This is the large gear of the first stage in a cart's oil-filled reducer. It's driven by a spur pinion of module 2 with 19 teeth, 20° pressure angle and 34 mm face, on a centre distance of 108 mm. The pinion turns at 1,000 rpm, both ways, with 67 N m rated and 134 N m at peak.

The gear sits on a solid steel shaft with a ground seat 40.06 mm across and 29.5 mm long. A key 12 wide and 25 long stands 3 mm proud of it. A neighbouring pinion, 95 mm across, turns 151.5 mm from this shaft's centre, so mind the outside diameter. Sixty a year. It should outlast the cart.

A centre distance of 108 mm at module 2 means 108 teeth in all, so this gear has 89 and turns at 213 rpm. Its tips are 182 mm across, 13 mm clear of the neighbouring pinion.

At peak the teeth carry 134 / 0.019 = 7.1 kN. I make the face 30 mm, so the 34 mm pinion overlaps it by 2 mm on each side. The blank is turned from a sawn disc of 16MnCr5, then hobbed and case-hardened: a hard skin against wear and a tough core for the reversals.

The bore is ground to 40 mm after hardening and goes on warm. The 0.06 mm of interference grips at about 150 MPa, good for some 1,200 N m at a friction of 0.12, with the keyway's 12 mm taken off the bore's circumference, against 628 at peak. The key couldn't carry that peak alone; it's a second safeguard. Its keyway leaves 0.3 mm over the key. The disc stays solid, which is simplest at this size.

The part in build123d (millimetres):

```python
"""First gear."""

import math
from collections import namedtuple
from build123d import *

Key = namedtuple("Key", "w h l sunk")  # parallel keys, DIN 6885
SECOND_KEY = Key(12, 8, 25, 5)
Gear = namedtuple("Gear", "module teeth z0 z1")  # spur, 20 degrees
WHEEL_1 = Gear(2, 89, -60, -30)
BACKLASH = 0.05  # taken off each tooth, in modules
SECOND_SEAT = 40


def polar(radius, angle, about=(0, 0)):
    return about[0] + radius * math.cos(math.radians(angle)), about[1] + radius * math.sin(math.radians(angle))


def tip_d(gear):
    return gear.module * (gear.teeth + 2)


def keyway_depth(key, d):
    return d / 2 - key.sunk + key.h + 0.3


def keyway(key, d):
    """The section of a keyway on the +x side of a bore of diameter d."""
    with BuildSketch() as way:
        Rectangle(keyway_depth(key, d), key.w, align=(Align.MIN, Align.CENTER))
    return way.sketch


Turned = namedtuple("Turned", "start outside inside edge", defaults=((), 1))  # outside, inside: (diameter, the z at which it ends)


def contour(start, steps, edge, bore=False, stock=None):
    """(radius, z) along a row of diameters, with a lead-in chamfer on each proud corner. stock: what some diameters keep a side."""
    way, points = (-1 if bore else 1), []
    for k, (d, end) in enumerate(steps):
        begin, more = (steps[k - 1][1] if k else start), (stock or {}).get(d, 0)
        for z, beside, inward in ((begin, k - 1, 1), (end, k + 1, -1)):
            rise = way * (d - steps[beside][0]) / 2 if 0 <= beside < len(steps) else 2 * edge
            cut = min(edge, rise / 2, (end - begin) / 3)
            if d and cut > 0.1:
                points += [(d / 2 - way * cut, z), (d / 2 + way * more, z + inward * (cut + more))][::inward]
            else:
                points.append((d / 2 + way * more, z))
    return points


def profile(*points):
    """A half section from (radius, z), to revolve about z."""
    with BuildSketch(Plane.XZ) as half:
        Polygon(*points, align=None)
    return half.sketch


def tooth_flank(gear):
    """(radius, angle from the tooth's middle) of the root fillet that the hob leaves, and of the involute above it."""
    m, pitch, pressure = gear.module, gear.module * gear.teeth / 2, math.radians(20)
    half, nose = (math.pi / 4 - BACKLASH / 2) * m, 0.25 * m
    depth = 1.25 * m - nose
    along = half + depth * math.tan(pressure) + nose / math.cos(pressure)
    fillet_points = []
    for k in range(5):
        lean = (math.pi / 2 - pressure) * k / 4
        x, y = -depth * math.tan(lean) - nose * math.sin(lean), pitch - depth - nose * math.cos(lean)
        fillet_points.append((math.hypot(x, y), math.atan2(x, y) + (along + depth * math.tan(lean)) / pitch))
    base, start = pitch * math.cos(pressure), fillet_points[-1][0]
    involute = lambda r: math.tan(math.acos(min(base / r, 1))) - math.acos(min(base / r, 1))
    radii = [start + (pitch + m - start) * (k / 5) ** 1.4 for k in range(1, 6)]
    return fillet_points, [fillet_points[-1], *((r, half / pitch + involute(pitch) - involute(r)) for r in radii)]


def toothed(gear):
    """The section of a gear that has a tooth on +x."""
    root, flank = tooth_flank(gear)
    step = 360 / gear.teeth
    side = lambda points, way: [polar(r, way * math.degrees(a)) for r, a in points]
    with BuildLine() as tooth:
        for way in (-1, 1):
            Spline(side(root, way))
            Spline(side(flank, way))
        ThreePointArc(side(flank, -1)[-1], (tip_d(gear) / 2, 0), side(flank, 1)[-1])
        Line(side(root, 1)[0], polar(root[0][0], step - math.degrees(root[0][1])))
    return Face(Wire([e.rotate(Axis.Z, k * step) for k in range(gear.teeth) for e in tooth.edges()])).moved(Pos(0, 0, gear.z0))


def gear_blank(gear, bore):
    return Turned(gear.z0, [(tip_d(gear), gear.z1)], [(bore, gear.z1)], 0.5)


gear = WHEEL_1
bore = SECOND_SEAT
key = SECOND_KEY

with BuildPart() as wheel:
    extrude(toothed(gear), gear.z1 - gear.z0, dir=(0, 0, 1))
    revolve(profile((0, gear.z0), *contour(gear.z0, [(bore, gear.z1)], gear_blank(gear, bore).edge, bore=True), (0, gear.z1)), Axis.Z, mode=Mode.SUBTRACT)
    if key:
        extrude(keyway(key, bore).moved(Pos(0, 0, gear.z0)), gear.z1 - gear.z0, mode=Mode.SUBTRACT)

result = wheel.part
```
